A hand-swung welding turntable ends each half turn against a V block, and this post carries that block above a welded steel sill. It stands on a steel foot plate 80 × 60 mm, whose top is the datum; the block's back is 50 mm wide and 40 mm high, with two M8 threads 32 mm apart on a level line 84 mm above the datum, and at set-up the block must shift 1.5 mm any way before it is clamped, while a 33 mm damper runs parallel to the push with its axis 70 mm to one side. The push is level, straight into the block, and reaches 1 kN when someone shoves the table home; the shop is dusty, and 60 posts are needed a year.

The post must not give, because it sets where the swing ends. I saw it from bright flat bar, 50 × 40 mm in section and 104 mm long, in S235 that welds straight to the foot plate. Bright bar is flat enough to seat the block without milling.

The push of 1 kN at 84 mm makes 84 N m at the foot. Over 50 × 40²/6 = 13,300 mm³ that is 6 MPa, and the post bends by less than 0.01 mm. The 50 mm width matches the block and stays well clear of the damper. The top ends 20 mm above the screw line, level with the block's top.

Two 11 mm holes go right through, 32 mm apart. Round M8 screws they leave the 1.5 mm of shift all round. The push presses the block onto the post, so the screws only clamp it.

CAD program (OpenSCAD, mm):

```openscad
// Stop post.

$fn = 96;

SILL_H = 180;
SILL_T = 6;
VEE_W = 50;
VEE_SCREWS = 32;
VEE_Z = 270;
VEE_SETTING = 1.5;
POST_T = 40;
POST_H = 104;
POST_Z = SILL_H + SILL_T;
eps = 0.01;

module stop_post() {
    difference() {
        translate([-VEE_W / 2, -POST_T / 2, 0])
            cube([VEE_W, POST_T, POST_H]);
        for (x = [-VEE_SCREWS / 2, VEE_SCREWS / 2])
            translate([x, 0, VEE_Z - POST_Z])
                rotate([90, 0, 0])
                    cylinder(r = 8 / 2 + VEE_SETTING, h = POST_T + 2 * eps, center = true);
    }
}

stop_post();
```
